Design the corner piece that joins two 45 mm slotted profiles at a right angle in a robot's frame. Each profile has a slot for M8 nuts along the middle of its 45 mm face. At most joints both slots run away from the inner corner. At two joints a beam lies diagonally across the top of a rail instead, and its lowest side slot runs parallel to the rail's face, 22.5 mm above it. One design has to serve all of them, and at the square joints it must stay within the 45 mm faces. The worst joint carries the end of a bar from which the robot hangs, about 100 N per piece, pulsing 70 times a minute. The hall is dusty and damp. We use 360 a year.

The crossing beam settles the main size: its slot is 22.5 mm above the rail, so the hole sits 22.5 mm from the outer corner. I put the other leg's hole at the same distance, so the piece fits either way round.

It is laser-cut from 4 mm S235 and bent once, with a 4 mm inside radius. The bend ends 8 mm from the outer faces and a 14 mm screw head starts at 15.5 mm, so the head sits flat. Legs of 42 mm and a width of 40 mm stay inside the 45 mm faces at the square joints.

One M8 per leg is enough. At 15 N m it clamps with about 9.4 kN. The bearing faces are greased, so I count on a friction of only 0.1, which holds 0.9 kN against 100 N. The free corners are rounded to 3 mm. The piece is powder-coated, but bare where it bears and under the screw heads, so the clamp force doesn't fade as paint creeps. Those bare faces are greased at assembly, or they would rust in the damp hall.

The model, in OpenSCAD:

```openscad
// Angle.

$fn = 96;

eps = 0.01;

CLEAR_8 = 9;
P = 45;
HALF = P / 2;
SHEET = 4;    // thickness of the sheet
SHEET_R = 3;  // radius of its free corners
ANGLE_LEG = 42;
ANGLE_W = 40;
ANGLE_BEND = 4;

// Points of an arc about c, from angle a to angle b.
function arc(c, r, a, b, n = $fn / 4) =
    [for (i = [0:n]) let (t = a + (b - a) * i / n) c + r * [cos(t), sin(t)]];

// The bent sheet, seen from the side.
module section() {
    bend = [SHEET + ANGLE_BEND, SHEET + ANGLE_BEND];
    polygon(concat(
        [[ANGLE_LEG, 0], [ANGLE_LEG, SHEET]],
        arc(bend, ANGLE_BEND, 270, 180),
        [[SHEET, ANGLE_LEG], [0, ANGLE_LEG]],
        arc(bend, ANGLE_BEND + SHEET, 180, 270)
    ));
}

// What is left outside a rounded corner.
module corner() {
    difference() {
        square(SHEET_R + eps);
        circle(SHEET_R);
    }
}

// The bolt hole and the free corners of the flat leg.
module leg_cuts() {
    translate([0, 0, -eps])
        linear_extrude(SHEET + 2 * eps) {
            translate([HALF, 0])
                circle(d = CLEAR_8);
            for (side = [0, 1])
                mirror([0, side])
                    translate([ANGLE_LEG - SHEET_R, ANGLE_W / 2 - SHEET_R])
                        corner();
        }
}

module angle() {
    difference() {
        rotate([90, 0, 0])
            linear_extrude(ANGLE_W, center = true)
                section();
        leg_cuts();
        // the upright leg: x and z change places
        mirror([1, 0, -1])
            leg_cuts();
    }
}

angle();
```
